This is the rear cover of a hand-held blind remote. Heights z are from its foot, depths y from its face.

The front half ends at y 9.4: 115 x 37 mm with fully round ends, wall 1.6. Its bosses for 2.2 mm tapping screws end at y 7.4, at x ±11.5, z 78 and x 0, z 32. A circuit board has its back at y 5.3. Keys press on it at z 96.5, 73.2 and 57.5 on the centreline, with 1.6 N to click; it must not bow away from them.

A 20 mm coin cell lies behind the board at z 50, up to y 9.2 with its clip. It slides out toward the keys unless something stops it. A 4 mm hanging hole comes through at z 18.5.

The whole remote may be 13 mm thick. Owners open it to change the cell. 50,000 a year.

A flat 1.6 mm ABS plate brings the remote to 11 mm thick. A lip, 1.5 mm high and 1.1 mm thick, centres it in the front half with 0.1 mm of clearance.

Six props, 2.6 mm across, reach forward to the board. One stands behind each of the two upper keys. For the key at z 57.5 the cell is in the way, so two props stand at x ±5, z 60.5, just past the cell's edge. These also keep the cell from sliding out. The last two support the board's lower end.

Three screws hold the cover, so it can be opened many times without wearing out a snap. Their wells have a 1.5 mm floor and sink the heads below the surface. The hanging hole is 4.4 mm, slightly larger than the front's, so a small offset doesn't show as a step, and its edge is bevelled.

The model, in CadQuery:

```python
"""Remote back."""

import cadquery as cq

DRAFT = 1
PLAY = 0.2
CLEAR_D = 2.4
WELL_D = 4.6
LIP_H = 1.5
LIP_T = 1.1
WELL_WALL = 1
KEY_SWITCH = (5.2, 0.8, 1.5, 2, 3.7)
REMOTE_L, REMOTE_W, REMOTE_EDGE = 115, 37, 0.6
REMOTE_T, REMOTE_WALL = 11, 1.6
HANG_D = 4
KEY_FLANGE_T = 1
KEY_PLAY = 0.2
REMOTE_SEAM_Y = REMOTE_T - REMOTE_WALL
REMOTE_BOARD_Y = REMOTE_WALL + KEY_FLANGE_T + KEY_PLAY + KEY_SWITCH[2]
REMOTE_BOARD_T = 1
REMOTE_SCREWS, REMOTE_BOSS_Y, REMOTE_SEAT_Y = [(-11.5, 78), (11.5, 78), (0, 32)], 7.4, 8.9
REMOTE_PROPS, PROP_D = [(0, 96.5), (0, 73.2), (-5, 60.5), (5, 60.5), (-11.5, 32), (11.5, 32)], 2.6  # behind the board; two keep the cell in


def level(y):
    """The plane at depth y, seen from the front: a sketch's x and y are x and z, and it extrudes toward the front."""
    return cq.Workplane("XZ", origin=(0, y, 0))


def bore(body, y, spots, d, depth, lead):
    """Holes with a lead-in, sunk from the back at depth y."""
    plane = cq.Plane(origin=(0, y, 0), xDir=(-1, 0, 0), normal=(0, 1, 0))
    return (
        body.copyWorkplane(cq.Workplane(plane))
        .pushPoints([(-x, z) for x, z in spots])
        .cskHole(d, d + 2 * lead, 90, depth)
    )


def remote_outline(inset):
    return (
        level(REMOTE_SEAM_Y)
        .center(0, REMOTE_L / 2)
        .slot2D(REMOTE_L - 2 * inset, REMOTE_W - 2 * inset, 90)
    )


def make_remote_back():
    back = (
        remote_outline(0)
        .extrude(-REMOTE_WALL, taper=DRAFT)
        .faces(">Y")
        .edges()
        .fillet(REMOTE_EDGE)
    )

    lip = (
        remote_outline(REMOTE_WALL + 0.1)
        .extrude(LIP_H, taper=2)
        .cut(remote_outline(REMOTE_WALL + 0.1 + LIP_T).extrude(LIP_H, taper=-2))
    )
    props = (
        level(REMOTE_SEAM_Y)
        .pushPoints(REMOTE_PROPS)
        .circle(PROP_D / 2)
        .extrude(REMOTE_SEAM_Y - REMOTE_BOARD_Y - REMOTE_BOARD_T, taper=DRAFT)
    )
    bosses = (
        level(REMOTE_SEAM_Y)
        .pushPoints(REMOTE_SCREWS)
        .circle(WELL_D / 2 + WELL_WALL + 0.2)
        .extrude(REMOTE_SEAM_Y - REMOTE_BOSS_Y, taper=DRAFT)
    )
    wells = (
        level(REMOTE_SEAT_Y)
        .pushPoints(REMOTE_SCREWS)
        .circle(WELL_D / 2)
        .extrude(REMOTE_SEAT_Y - REMOTE_T, taper=-DRAFT)
    )
    back = back.union(lip).union(props).union(bosses).cut(wells)

    back = bore(back, REMOTE_SEAT_Y, REMOTE_SCREWS, CLEAR_D, 2, 0.1)
    return bore(back, REMOTE_T, [(0, REMOTE_W / 2)], HANG_D + 2 * PLAY, REMOTE_WALL, 0.6)


result = make_remote_back()
```
